A gearmotor that turns a robot's turret drives its pinion through a bought tolerance ring, 16 x 6 mm, which slips at 4 N m when the turret is knocked; this piece joins the motor's shaft to the ring. The shaft is 8 mm thick with a flat 1 mm deep, and points downwards: measured from the pinion's upper face, the motor's plate is 5.5 mm above and the shaft ends 5.5 mm below. The pinion is 6 mm wide with a 16 mm bore, needs its ring on a 14.5 mm seat, and must neither drop off nor tilt when the ring slips; it runs inside a sealed hull, and 100 are needed a year.

Torque comes in through the shaft's flat and leaves through the ring, so the hub is a sleeve with a broached D-shaped bore and a groove outside. The bore stands 0.02 mm off the shaft, and the hub slides on by hand.

The ring's groove is 14.5 mm across and 6 mm wide, as wide as the pinion. Above it a 5 mm boss fits under the motor's plate with 0.5 mm to spare. An M3 set screw in the boss bears on the shaft's flat and holds the hub up; it doesn't carry the torque.

The boss measures 15.95 mm, so the pinion passes over it and onto the ring from above. Below, a flange 20 mm across and 1.5 mm thick stops it from dropping and keeps it square as it slips.

The piece is turned from stainless 303, 12.5 mm long. About 3.2 mm of wall remains under the ring.

CAD program (CadQuery, mm):

```python
"""Pan clutch hub, drawn upside down: z = 0 is the boss's upper end, 5 above the pinion's upper face, and z points down along the shaft."""

import math
import cadquery as cq

WAVE_H = 0.75
EDGE = 0.3  # chamfer of this hub's turned edges
SLIP = 0.05
FLAT, BROACH_OVER = 1, 0.02  # depth of the flats that set screws bear on; a broached bore stands so far off a motor's shaft
GEAR_T = 6
PAN_CLUTCH_D, PAN_CLUTCH_BOSS, PAN_CLUTCH_FLANGE, PAN_CLUTCH_SET = 16, 5, (20, 1.5), 2.5  # the pinion sits on a tolerance ring
PAN_MOTOR_SHAFT = 8


def clutch_groove(d, boss, width):
    """Diameter, z and width of a tolerance ring's seat."""
    return d - 2 * WAVE_H, boss, width


def flatted_bore(shaft_d, length):
    """The broached hole for a motor's shaft, with the flat on +x."""
    r = shaft_d / 2 + BROACH_OVER
    x = r - FLAT
    y = math.sqrt(r**2 - x**2)
    return (
        cq.Workplane("XY")
        .moveTo(x, y)
        .threePointArc((-r, 0), (x, -y))
        .close()
        .extrude(length)
    )


shaft_d = PAN_MOTOR_SHAFT
d = PAN_CLUTCH_D
boss = PAN_CLUTCH_BOSS
width = GEAR_T
end = PAN_CLUTCH_FLANGE
set_screw = 3
set_z = PAN_CLUTCH_SET

length = boss + width + end[1]
seat_d, seat_z, seat_width = clutch_groove(d, boss, width)
boss_r = (d - SLIP) / 2
flange_r = end[0] / 2

hub = (
    cq.Workplane("XZ")
    .polyline([
        (0, 0),
        (boss_r - EDGE, 0),
        (boss_r, EDGE),
        (boss_r, seat_z),
        (seat_d / 2, seat_z),
        (seat_d / 2, seat_z + seat_width),
        (flange_r - EDGE, seat_z + seat_width),
        (flange_r, seat_z + seat_width + EDGE),
        (flange_r, length - EDGE),
        (flange_r - EDGE, length),
        (0, length),
    ])
    .close()
    .revolve(360, (0, 0), (0, 1))
)
hub = hub.cut(flatted_bore(shaft_d, length))
hub = hub.cut(
    cq.Workplane("YZ").center(0, set_z).circle(set_screw / 2).extrude(d / 2)
)

result = hub
```
